- Job: a cross member that ties two frame sides together and forms a deck for what stands on them.
- Datum: the middle of its length, on its centre line.
- It rests on the top edges of two upright plates, each 10 mm thick, with inner faces at ±300 mm. It is welded there.
- A control box bolts to two of the four members: M10 at ±340 mm, 35 mm to one side of the centre line.
- Mudguards bolt to two of them: M10 at ±442 mm, 30 mm to the other side. Nuts go underneath.
- On two members, 40 mm square engine posts are welded on top; one stands near mid-span.
- Load: 1,000 N from that post, shocks included.
- The deck is 45 mm above the plates' edges.
- Rain and mud.
- 8 a year.

A cold-formed channel, 120 x 45 x 5 in S235, laid with its web up, gives a flat deck and two legs that stand on the side plates. At eight a year, sawing and drilling stock is all it needs.

The length is 940 mm, which leaves 28 mm from the outermost hole to the end. The 120 mm width keeps both rows of holes on the web, with room for nuts between the legs.

At mid-span, 1,000 N over 600 mm gives 150 N m. At the tips of the legs that is 150,000 / 5,260 = 29 MPa.

All four pieces get both pairs of 11 mm holes, though each pair is used on only two. One drawing then serves every place, and only the way round has to be watched.

CAD program (CadQuery, mm):

```python
"""Channel. It runs along z from one end, so the brief's datum lies at z = 470. The deck's face is y = 0, and y points down."""

import cadquery as cq

CLEAR = {4: 4.5, 5: 5.5, 6: 6.6, 8: 9, 10: 11, 12: 13.5, 16: 17.5, 20: 21, 24: 24.5}
CHANNEL = (120, 45, 5)
CHANNEL_L = 940
BOX_HOLE, MUDGUARD_HOLE = (340, -35), (442, 30)  # in each channel, along and across


def make_channel():
    w, h, wall = CHANNEL
    channel = (
        cq.Workplane("XY")
        .polyline([(-w / 2, 0), (w / 2, 0), (w / 2, h), (w / 2 - wall, h), (w / 2 - wall, wall), (wall - w / 2, wall), (wall - w / 2, h), (-w / 2, h)])
        .close()
        .extrude(CHANNEL_L)
    )
    holes = (
        cq.Workplane("XZ", origin=(0, 0, CHANNEL_L / 2))
        .pushPoints([(across, side * along) for along, across in (BOX_HOLE, MUDGUARD_HOLE) for side in (-1, 1)])
        .circle(CLEAR[10] / 2)
        .extrude(-wall)
    )
    return channel.cut(holes)


result = make_channel()
```
